A folding mini quadcopter needs a frame that closes its lower shell at the seam (z = 0), holds four arms down and carries the main circuit board. In mm from the body's middle, nose toward -y: hinge posts 2.9 across end at z 3.9 at x ±25.1, y ±23.7, with the arms' tops at z 3.4; the arms are 6.8 wide, stand open at 35° to the x axis, away from the middle, and fold in toward the waist; the board's underside is at z 2.4, with screws at x ±8.4, y -23.4 and x 0, y 21, the last from below, through frame and board into the canopy; the battery's top is at z -0.6; the camera's 4 mm O-rings sit at x ±6.25, y -31.2, z -6, and in the level view its two stop fingers, at x ±7.0 to ±8.4, reach up to z -2.8 with their rear faces at y -30.5; a canopy and a shoulder band rest at z 5.3, with 1.5 mm pegs at (±5.5, 27.4), (±16.4, 13.4) and (±13.2, 30.4). A finger may push an open arm with 5 N, 18.1 from its pivot, and a landing lifts it there with 10 N; we need 200,000 a year.

The frame is a moulded ABS ring with four lugs and an open middle, so wires and plugs can pass the board's edges. Each lug has a socket for the post's top and a screw recess above it, with 1.0 mm of plastic between. The screw clamps that web on the post and leaves the arm free. A 1.4 mm wall under each lug stops the open arm. The 5 N push puts 5 x 18.1 / 3.1 = 29 N on its outer edge, where the lug's round end thins the wall to 0.5 mm, to be proved by test.

A front bar, a waist bar and a 4 mm spine, all 1 mm thick in the deck, carry the board on bosses and rests. A runner under the spine keeps the battery down with 0.25 mm of play, and its tail end is sloped to lead the pack in.

Two hangers reach down to close the O-ring seats from above, and each carries the camera's stop for the level view. The ledge behind y 7 is hollowed from below, so the wall there stays near 1.1 mm. Just ahead of it, a corner about 3 mm thick stays solid on each side and may show a sink mark.

CAD program (CadQuery, mm):

```python
"""Upper frame."""

import math
import cadquery as cq

WALL = 0.9
DRAFT = 1.5
RIB, RIB_DRAFT = 1.1, 0.6
PEG, PEG_CLEAR = 1.5, 1.7  # locating pegs and their holes
PILOT = 1.1
SCREW_CLEAR = 1.6
HEAD_ROOM = 3.1
BOSS = 3.2
LEAD_IN = 0.3
NOSE_PLAN = [(7.5, -38.8, 10, 29), (15.2, -37.2, 3.5, 24), (19.2, -32, 3.5, 13), (19.4, -25, 40, 3), (18.5, -6.6, 1.2, 3), (17.3, -4.6, 1.2, 8)]
BODY_PLAN = NOSE_PLAN + [(15.5, 4, 1.2, 13), (21.1, 12.6, 1.2, 5), (17.7, 32.2, 3, 7), (12, 34.4, 8, 5), (0, 36.3, 45, 5)]
BELLY = -12.5
BAY_FLOOR = BELLY + WALL
SKIRT_END = -27.5
CANOPY_PEG = (5.5, 27.4)
TAIL_SCREW = (0, 21)
TAIL_SEAT = 1.45
FRAME_TOP = 5.3
FRAME_OPENING = [(18, -30, 0.5, 0), (18.1, -25, 40, 0), (17.2, -7.6, 0.5, 0), (15, -4.6, 1, 0), (11.6, 11.4, 3, 0), (14.7, 19.4, 2, 0), (13.4, 25.4, 2, 0)]
SHOULDER_FROM = 7  # the shoulder is hollow behind this
DECK, FRONT_BAR, FRONT_WEB, WAIST_BAR, SPINE = 1, 4, 2.9, 3.6, 4
BAND_PEGS = [(16.4, 13.4), (13.2, 30.4)]
FIT = 0.1  # gap between mouldings that lie side by side
PIVOT_X, PIVOT_Y = 25.1, 23.7
ARM_ANGLE = 35
LUG_R, LUG_FLARE, LUG_ROOT = 5, (1, 11), 14.5  # flare on the open side and on the stop side
LUG_TOP = 6.2
LUG_BEVEL = 1.2
BEVEL_FADE = 6
STOP_WALL, STOP_END = 1.4, 3.1
POST_D = 3.06
POST_TOP = 3.9
SCREW_SEAT = 4.9
ARM_W = 6.8
ARM_H = 3.4
FORK = ARM_H + 0.02
CAMERA_Y = -31.2
CAMERA_Z = -6
STUB_END = 8.4
STOP_FINGER = 3.2
FINGER_T = 1.4
RING_BORE, RING_CORD, RING_SQUEEZE = 2, 1, 0.2  # O-ring 2 x 1 on each stub pin: bearing and friction
BEARER_X, BEARER_L = 5.7, 6  # the plates that carry the stub pins
PACK_H = 11
PACK_PLAY = 0.25
FLIGHT_Z = 2.4
FLIGHT_SCREWS, FLIGHT_BOSS = [(-8.4, -23.4), (8.4, -23.4)], 3.7
FLIGHT_RESTS = [(-9.2, 0), (9.2, 0)]


def tan(angle):
    return math.tan(math.radians(angle))


def polar(radius, angle):
    return radius * math.cos(math.radians(angle)), radius * math.sin(math.radians(angle))


def pair(x, y):
    """A place and its mirror image across the body's middle."""
    return [(x, y), (-x, y)]


def at_four_pivots(shape):
    """A feature of the rear right fork, mirrored to all four."""
    rear_right = shape.rotate((0, 0, 0), (0, 0, 1), ARM_ANGLE).translate((PIVOT_X, PIVOT_Y, 0))
    right = rear_right.union(rear_right.mirror("XZ"))
    return right.union(right.mirror("YZ"))


def loft(start, end):
    return cq.Workplane(obj=cq.Solid.makeLoft([start, end], True))


def plan(corners, z, inset=0.0, lean=None):
    """The outline at height z: each side stands in by its lean and by inset."""
    right = [cq.Vector(x, y) for x, y, *_ in corners]
    points = [cq.Vector(-right[0].x, right[0].y), *right] + ([cq.Vector(-right[-1].x, right[-1].y)] if right[-1].x else [])
    leans = [c[3] if lean is None else lean for c in (*corners, corners[-1])]
    sides = []
    for a, b, angle in zip(points, points[1:], leans):
        normal = cq.Vector(a.y - b.y, b.x - a.x).normalized()
        sides.append((normal, normal.dot(a) + abs(z) * tan(angle) + inset / math.cos(math.radians(angle))))
    if not right[-1].x:
        sides.append((cq.Vector(1, 0), 0))
    half = []
    for (m, p), (n, q), corner in zip(sides, sides[1:], corners):
        turn = m.x * n.y - m.y * n.x
        half.append(((p * n.y - q * m.y) / turn, (m.x * q - n.x * p) / turn, max(corner[2] - math.copysign(inset, turn if corner[0] else 1), 0.3)))
    whole = half + [(-x, y, r) for x, y, r in half[::-1] if x > 0.01]
    outline = cq.Face.makeFromWires(cq.Wire.makePolygon([cq.Vector(x, y, 0) for x, y, _ in whole], close=True))
    for x, y, r in whole:
        corner = min(outline.Vertices(), key=lambda v: math.dist(v.toTuple(), (x, y, 0)))
        outline = outline.fillet2D(r, [corner])
    return outline.outerWire().moved(cq.Location(cq.Vector(0, 0, z)))


def hull(corners, start, end, inset=0.0, lean=None):
    return loft(plan(corners, start, inset, lean), plan(corners, end, inset, lean))


def lug_plan(radius, z, spread=0):
    """A lug in its arm's frame. The arm folds toward -y; the stop wall is on +y."""
    fold, stop = (angle + spread for angle in LUG_FLARE)
    a, b = cq.Vector(*polar(radius, -90 + fold)), cq.Vector(*polar(radius, 90 - stop))
    return (
        cq.Workplane("XY", origin=(0, 0, z))
        .moveTo(a.x, a.y)
        .threePointArc((radius, 0), (b.x, b.y))
        .lineTo(-LUG_ROOT, b.y + (LUG_ROOT + b.x) * tan(stop))
        .lineTo(-LUG_ROOT, a.y - (LUG_ROOT + a.x) * tan(fold))
        .close()
        .val()
    )


def lug(height, bevel, fade=0):
    radius = LUG_R - abs(height) * tan(DRAFT)
    body = loft(lug_plan(LUG_R, 0), lug_plan(radius, height))
    return body.intersect(loft(lug_plan(radius - bevel + abs(height), 0, fade), lug_plan(radius - bevel, height, fade)))


def fork_plan(z):
    """The room between the lugs: open on the folding side, with the stop wall's end against the open arm."""
    fold, stop = LUG_FLARE
    draft = abs(z) * tan(DRAFT)
    inside, flank, edge = LUG_R - STOP_WALL - draft, ARM_W / 2 - draft, LUG_R + 0.05 - draft
    a, b = cq.Vector(math.sqrt(inside**2 - flank**2), flank), cq.Vector(*polar(inside, 90 - stop))
    middle = (a + b).normalized() * inside
    return (
        cq.Workplane("XY", origin=(0, 0, z))
        .moveTo(a.x, a.y)
        .threePointArc((middle.x, middle.y), (b.x, b.y))
        .lineTo(-LUG_ROOT + draft, b.y + (LUG_ROOT - draft + b.x) * tan(stop))
        .lineTo(-LUG_ROOT + draft, -edge - (LUG_ROOT - draft) * tan(fold))
        .lineTo(LUG_R + 1, -edge + (LUG_R + 1) * tan(fold))
        .lineTo(LUG_R + 1, LUG_R)
        .lineTo(STOP_END + draft, LUG_R)
        .lineTo(STOP_END + draft, flank)
        .close()
        .val()
    )


def forks(depth):
    return at_four_pivots(loft(fork_plan(0), fork_plan(depth)))


def lug_pockets():
    """They core out the upper lugs from below"""
    pocket = (
        cq.Workplane("XY", origin=(0, 0, FORK))
        .polyline([(-3, -3.4), (-3, 3.4), (-4, 3.5), (-8.4, -3.4)])
        .close()
        .extrude(LUG_TOP - FORK - RIB, taper=DRAFT)
    )
    return at_four_pivots(pocket)


def at_pivots(shape):
    return cq.Workplane("XY").rarray(2 * PIVOT_X, 2 * PIVOT_Y, 2, 2).eachpoint(lambda place: shape.moved(place))


def frame_opening():
    return hull(FRAME_OPENING, 0, FRAME_TOP + 1, lean=-1)


def shoulder_room():
    """The hollow under the shoulder's ledge"""
    room = cq.Workplane("XY").center(0, SHOULDER_FROM + 20).rect(60, 40).extrude(FRAME_TOP - RIB, taper=DRAFT)
    return room.intersect(hull(BODY_PLAN, 0, FRAME_TOP, RIB))


def stub_seats():
    """Both seats of the camera's O-rings"""
    return (
        cq.Workplane("YZ")
        .center(CAMERA_Y, CAMERA_Z)
        .circle(RING_BORE / 2 + RING_CORD - RING_SQUEEZE)
        .extrude(STUB_END + FIT, both=True)
    )


def level(z):
    return cq.Workplane("XY", origin=(0, 0, z))


rear = FRAME_OPENING[-1][1]
above_body = cq.Solid.extrudeLinear(plan(BODY_PLAN, FRAME_TOP, -FIT / 2), [], cq.Vector(0, 0, 2))
lugs = at_four_pivots(lug(LUG_TOP, LUG_BEVEL, BEVEL_FADE)).cut(cq.Workplane(obj=above_body))

spine = (
    cq.Workplane("XY")
    .box(SPINE, rear + 1, DECK, centered=(True, False, False))
    .union(level(DECK).center(0, rear).rect(SPINE, 2 * RIB).extrude(FRAME_TOP - DECK, taper=1))
    .intersect(frame_opening())
)

skirt_cut = (
    cq.Workplane("YZ")
    .polyline([
        (SKIRT_END - tan(3), -1),
        (SKIRT_END + (FRAME_TOP + 1) * tan(3), FRAME_TOP + 1),
        (SKIRT_END - 30, FRAME_TOP + 1),
        (SKIRT_END - 30, -1),
    ])
    .close()
    .extrude(40, both=True)
)
frame = hull(BODY_PLAN, 0, FRAME_TOP).cut(skirt_cut).union(lugs).cut(frame_opening()).cut(shoulder_room())

# front bar of the deck
front = cq.Workplane("XY", origin=(0, SKIRT_END + FIT, 0))
front_width = 2 * FRAME_OPENING[1][0] + WALL
frame = frame.union(front.box(front_width, FRONT_BAR, DECK, centered=(True, False, False), combine=False))
frame = frame.union(front.box(front_width, RIB, FRONT_WEB, centered=(True, False, False), combine=False))

frame = frame.cut(forks(FORK)).cut(lug_pockets())
frame = (
    frame.copyWorkplane(level(LUG_TOP))
    .rarray(2 * PIVOT_X, 2 * PIVOT_Y, 2, 2)
    .cboreHole(SCREW_CLEAR, HEAD_ROOM, LUG_TOP - SCREW_SEAT)
)
lead_in = cq.Solid.makeCone(HEAD_ROOM / 2, HEAD_ROOM / 2 + LEAD_IN, LEAD_IN, cq.Vector(0, 0, LUG_TOP - LEAD_IN))
post_seat = cq.Solid.makeCone(POST_D / 2 + 0.1, POST_D / 2 - 0.05, POST_TOP - FORK, cq.Vector(0, 0, FORK))
frame = frame.cut(at_pivots(lead_in)).cut(at_pivots(post_seat))

# Waist bar and spine, which carry the flight board and roof the battery bay
frame = frame.union(cq.Workplane("XY").box(30, WAIST_BAR, DECK, centered=(True, True, False))).union(spine)

# runner that keeps the pack down, with a lead-in
low = BAY_FLOOR + PACK_H + PACK_PLAY
frame = frame.union(
    cq.Workplane("YZ")
    .polyline([(-WAIST_BAR / 2, 0), (-WAIST_BAR / 2, low), (rear - 2, low), (rear, 0)])
    .close()
    .extrude(SPINE / 2, both=True)
)

frame = frame.union(level(FLIGHT_Z).pushPoints(FLIGHT_SCREWS).circle(BOSS / 2).extrude(-FLIGHT_BOSS))
frame = frame.cut(level(FLIGHT_Z).pushPoints(FLIGHT_SCREWS).circle(PILOT / 2).extrude(-FLIGHT_BOSS))

frame = (
    frame.union(level(0).center(*TAIL_SCREW).circle(HEAD_ROOM / 2 + DECK).extrude(FLIGHT_Z))
    .cut(level(0).center(*TAIL_SCREW).circle(HEAD_ROOM / 2).extrude(TAIL_SEAT, both=True))
    .cut(level(0).center(*TAIL_SCREW).circle(SCREW_CLEAR / 2).extrude(FLIGHT_Z))
)
frame = frame.union(level(0).pushPoints(FLIGHT_RESTS).circle(PEG / 2).extrude(FLIGHT_Z))

# Hangers that press on the camera's O-rings, each with the stop for the level view
bearer_front, bearer_back = CAMERA_Y - BEARER_L / 2, SKIRT_END + 1
finger = CAMERA_Y + FINGER_T / 2 + CAMERA_Z * tan(RIB_DRAFT) / 2
hanger_plan = cq.Sketch().polygon([
    (BEARER_X, bearer_front),
    (BEARER_X + RIB, bearer_front),
    (BEARER_X + RIB, finger),
    (STUB_END, finger),
    (STUB_END, finger + RIB),
    (BEARER_X + RIB, finger + RIB),
    (BEARER_X + RIB, bearer_back),
    (BEARER_X, bearer_back),
    (BEARER_X, bearer_front),
])
hanger = (
    level(0).placeSketch(hanger_plan).extrude(DECK)
    .union(level(0).placeSketch(hanger_plan).extrude(CAMERA_Z + STOP_FINGER - 1, taper=RIB_DRAFT))
    .union(level(0).center(BEARER_X + RIB / 2, CAMERA_Y).rect(RIB, BEARER_L).extrude(CAMERA_Z, taper=RIB_DRAFT))
)
frame = frame.union(hanger).union(hanger.mirror("YZ")).cut(stub_seats())

# Holes for the pegs of canopy and band
peg_places = [place for peg in (CANOPY_PEG, *BAND_PEGS) for place in pair(*peg)]
frame = frame.cut(level(FRAME_TOP).pushPoints(peg_places).circle(PEG_CLEAR / 2).extrude(-RIB))

result = frame
```
